- Removable frame under a floor robot's brush roller. It holds the roller in, guides air to it and sets its height.
- Datum: robot's centre on the floor; y rearward, z up.
- Roller: 38.8 mm across, 138 long, axis at y -13, z 19. Its square end bearing, 10 mm high, lies at x -69.5 to -77 and needs support from below and at its outer end.
- Housing: underside at z 8, x ±83. Ledges at x ±50 have their top at z 21, with slots from y -38.8 to -35.8. Slots for the rear fastening at x ±39 run from y 13.1 to 19.6 in a plate with its top at z 10. On the left, from x 74.4 outward and y -26 to 8, the housing has no flange: the roller's gearcase hangs there, down to z 7.3.
- Surrounding belly at z 12 in front; the floating housing's weight rests on this part.
- A rubber wiper, 138 x 4 x 3.5 mm, is glued on behind the roller.
- In the dock, the front rim of a wash tray stands under this part's rear end, at y 27 to 29, with its top at z 6.6.
- Opens by hand with a few newtons; carpet edges, grit, water.
- 60,000 a year.

Owners take this off to clear hair, so the fastening must survive many openings. I mould the guard in polycarbonate, tough enough for springy catches.

Two hooks in front go over the ledges; two catches behind snap in. A straight catch would be too short and stiff here, so each is a U, 10 mm wide at the plate and 8 mm at the bend, with legs of 1.3 mm, that rises to z 20 and comes down again. A finger's 3 N at the lower end is enough to free its 0.7 mm grip, and stresses the bend to some 20 MPa.

The 2 mm plate runs 4 mm above the floor. Its nose slopes up to z 12, so that carpet edges slide under. Two narrow skids reach the floor and carry the housing, which keeps the roller at its height. The mouth is 138 x 34 mm, about 2 mm clear of the blades at the plate's upper edge.

A saddle and a post hold the end bearing. Windows under the barbs let the mould's halves meet there, so the catches need no slides.

The part in FreeCAD (millimetres):

```python
"""Roller guard. A finger in each window presses a catch forward with 3 N; as the rear swings down, the front hooks come off their ledges."""

import math

import FreeCAD as App
import Part
from FreeCAD import Vector

DRAFT, SHUT_OFF = 0.6, 4                         # edges along which the mould's halves shut on each other lean by SHUT_OFF
WALL = 2
SIDES = (1, -1)                                  # the robot's left (+x) and right
BELLY = 12
SEAM_W, SEAM_DEPTH = 0.6, 0.4
ROLLER = (-13, 19)
ROLLER_HALF = 69
GUARD_X, GUARD_FRONT, GUARD_REAR, GUARD_FOOT, FLANGE = 83.5, -42, 33, 4, 8
MOUTH_FRONT = -30
MOUTH_REAR = 4
SKID_X = 78
NOSE_FOOT, NOSE_WALL, TAIL_SLOPE, FLANGE_ENDS = -31, 2.3, (21, 27), (-35, 23)      # the guard slopes up to the belly in front, and over the wash tray's rim behind
HOOK_X, HOOK_Y, LEDGE, CATCH_X, CATCH_Y, CATCH_ROOT, CATCH_TOP = 50, -38.6, 21, 39, 19.4, 13.5, 20
CATCH_W, CATCH_BARB = 10, 0.9


def rect(x0, x1, y0, y1, r=0):
    x0, x1 = sorted((x0, x1))
    return [(x0, y0, r), (x1, y0, r), (x1, y1, r), (x0, y1, r)]


def patch(at, w, h, r=0):
    return rect(at[0] - w / 2, at[0] + w / 2, at[1] - h / 2, at[1] + h / 2, r)


def outline(corners, at, axis="z"):
    """A polygon across an axis, in (x, y) or (y, z); a corner's third number is its own radius."""
    points = [Vector(at, c[0], c[1]) if axis == "x" else Vector(c[0], c[1], at) for c in corners]
    count = len(points)
    starts, ends, edges = [], [], []
    arcs = {}
    for i, (c, p) in enumerate(zip(corners, points)):
        radius = c[2] if len(c) > 2 else 0
        if not radius:
            starts.append(p)
            ends.append(p)
            continue
        back = (points[i - 1] - p).normalize()
        ahead = (points[(i + 1) % count] - p).normalize()
        half = back.getAngle(ahead) / 2
        reach = radius / math.tan(half)
        middle = p + (back + ahead).normalize() * (radius / math.sin(half) - radius)
        starts.append(p + back * reach)
        ends.append(p + ahead * reach)
        arcs[i] = Part.Arc(starts[i], middle, ends[i]).toShape()
    for i in range(count):
        if i in arcs:
            edges.append(arcs[i])
        edges.append(Part.LineSegment(ends[i], starts[(i + 1) % count]).toShape())
    return Part.Wire(edges)


def block(corners, start, end, axis="z"):
    """A straight extrusion."""
    way = Vector(end - start, 0, 0) if axis == "x" else Vector(0, 0, end - start)
    return Part.Face(outline(corners, start, axis)).extrude(way)


def pad(corners, start, end, draft=DRAFT):
    """A rectangle's extrusion with draft, true to size at start and narrower toward end."""
    inset = abs(end - start) * math.tan(math.radians(draft))
    (x0, y0, r), (x1, y1, _) = corners[0], corners[2]
    narrow = rect(x0 + inset, x1 - inset, y0 + inset, y1 - inset, r - inset if r else 0)
    return Part.makeLoft([outline(corners, start), outline(narrow, end)], True, True)


def nose_at(z, up=0.0):
    """The point (y, z) on the slope of the guard's nose, or on one that lies so far above it."""
    return NOSE_FOOT + (z - up - GUARD_FOOT) * (GUARD_FRONT - NOSE_FOOT) / (BELLY - GUARD_FOOT), z


def guard_top():
    """The upper face of the guard's plate, from front to rear, as (y, z)."""
    plate = GUARD_FOOT + WALL
    return [(GUARD_FRONT, BELLY + NOSE_WALL), nose_at(plate, NOSE_WALL), (TAIL_SLOPE[0] - 0.6, plate), (TAIL_SLOPE[1] - 0.6, FLANGE + WALL), (GUARD_REAR, FLANGE + WALL)]


def catch_hollow():
    """The room inside a catch's U, as (y, z)."""
    return [(CATCH_ROOT + 1.3, GUARD_FOOT - 1), (CATCH_Y - 1.3, GUARD_FOOT - 1), (CATCH_Y - 1.45, CATCH_TOP - 1.3, 1), (CATCH_ROOT + 1.45, CATCH_TOP - 1.3, 1)]


plate, barb = GUARD_FOOT + WALL, FLANGE + WALL + 0.1
underside = [(GUARD_REAR, FLANGE), (TAIL_SLOPE[1], FLANGE), (TAIL_SLOPE[0], GUARD_FOOT), (NOSE_FOOT, GUARD_FOOT), (GUARD_FRONT, BELLY)]
skid = [(ROLLER[0] - 12, GUARD_FOOT), (ROLLER[0] - 3, 0, 6), (ROLLER[0] + 6, 0, 6), (ROLLER[0] + 15, GUARD_FOOT)]
catch = [(CATCH_ROOT, GUARD_FOOT + 0.3), (CATCH_ROOT, plate), (CATCH_ROOT + 0.15, CATCH_TOP, 2), (CATCH_Y - 0.15, CATCH_TOP, 2), (CATCH_Y - 0.05, barb + 3),
         (CATCH_Y + CATCH_BARB, barb + 0.6), (CATCH_Y + CATCH_BARB, barb), (CATCH_Y, barb), (CATCH_Y - 0.1, GUARD_FOOT + 0.3)]

guard = block(guard_top() + underside, -GUARD_X, GUARD_X, "x")
guard = guard.common(pad(rect(-GUARD_X, GUARD_X, GUARD_FRONT - 1, GUARD_REAR + 1, 4), BELLY + NOSE_WALL + 1, 0))

# rims and a rib that lie on the housing; two skids, on which the housing rides the floor
rim_in, rim_out = GUARD_X - 2.3, GUARD_X - 0.5
ribs = [
    rect(rim_in, rim_out, NOSE_FOOT - 3, -26),
    rect(rim_in, rim_out, 8, FLANGE_ENDS[1] + 1),
    rect(-rim_in, -rim_out, NOSE_FOOT - 3, FLANGE_ENDS[1] + 1),
    rect(-73, 70, MOUTH_REAR + 4, MOUTH_REAR + 5.5),
]
added = [block(r, plate - 0.1, FLANGE) for r in ribs]
for s in SIDES:
    added.append(block(skid, s * SKID_X - 2, s * SKID_X + 2, "x").common(pad(patch((s * SKID_X, ROLLER[0]), 2.4, 40), GUARD_FOOT, -1, 2)))
guard = guard.fuse(added).removeSplitter()

windows = [rect(-ROLLER_HALF, ROLLER_HALF, MOUTH_FRONT, MOUTH_REAR, 2)]
for s in SIDES:
    windows += [
        rect(s * HOOK_X - 5.3, s * HOOK_X + 5.3, HOOK_Y - 1.6, HOOK_Y),
        rect(s * CATCH_X - 9, s * CATCH_X + 9, CATCH_Y, CATCH_Y + 10.5),
        rect(s * CATCH_X - 6.2, s * CATCH_X + 6.2, CATCH_ROOT + 1.3, CATCH_Y + 1),
    ]
guard = guard.cut([block(w, GUARD_FOOT, LEDGE) for w in windows]).removeSplitter()

# two shallow grooves that set off the ends, and two small recesses behind the wiper
pockets = []
for s in SIDES:
    pockets += [
        rect(s * (ROLLER_HALF + 2), s * (ROLLER_HALF + 2 + SEAM_W), NOSE_FOOT - 2, TAIL_SLOPE[0] + 2),
        patch((s * (CATCH_X + 3), MOUTH_REAR + 7), 7, 4, 0.8),
    ]
guard = guard.cut([pad(p, GUARD_FOOT, GUARD_FOOT + SEAM_DEPTH, 5) for p in pockets]).removeSplitter()

# saddle under the square end bearing, and a post at its outer end
saddle = pad(patch((-75.3, ROLLER[0]), 2.4, 9), plate, ROLLER[1] - 5.05)
post = pad(patch((-78.4, ROLLER[0]), 2.2, 9), plate, ROLLER[1] + 2)
guard = guard.fuse([saddle, post]).removeSplitter()

hook = [(HOOK_Y + 0.5, LEDGE + 0.1), (HOOK_Y - 0.8, LEDGE + 0.1), (HOOK_Y - 0.8, LEDGE + 0.7), (HOOK_Y + 0.5, LEDGE + 3.1)]
for s in SIDES:
    guard = guard.fuse(pad(rect(s * HOOK_X - 5, s * HOOK_X + 5, HOOK_Y, HOOK_Y + 1.8), BELLY - 2, LEDGE + 3.1)).removeSplitter()
    guard = guard.fuse(block(hook, s * HOOK_X - 4.5, s * HOOK_X + 4.5, "x")).removeSplitter()
    bow = block(catch, s * CATCH_X - 6, s * CATCH_X + 6, "x").cut(block(catch_hollow(), s * CATCH_X - 7, s * CATCH_X + 7, "x"))
    guard = guard.fuse([bow.common(pad(patch((s * CATCH_X, CATCH_Y), CATCH_W, 20), plate, end, draft))
                        for end, draft in ((0, DRAFT), (CATCH_TOP + 1, SHUT_OFF))]).removeSplitter()

result = guard
Part.show(result)
```
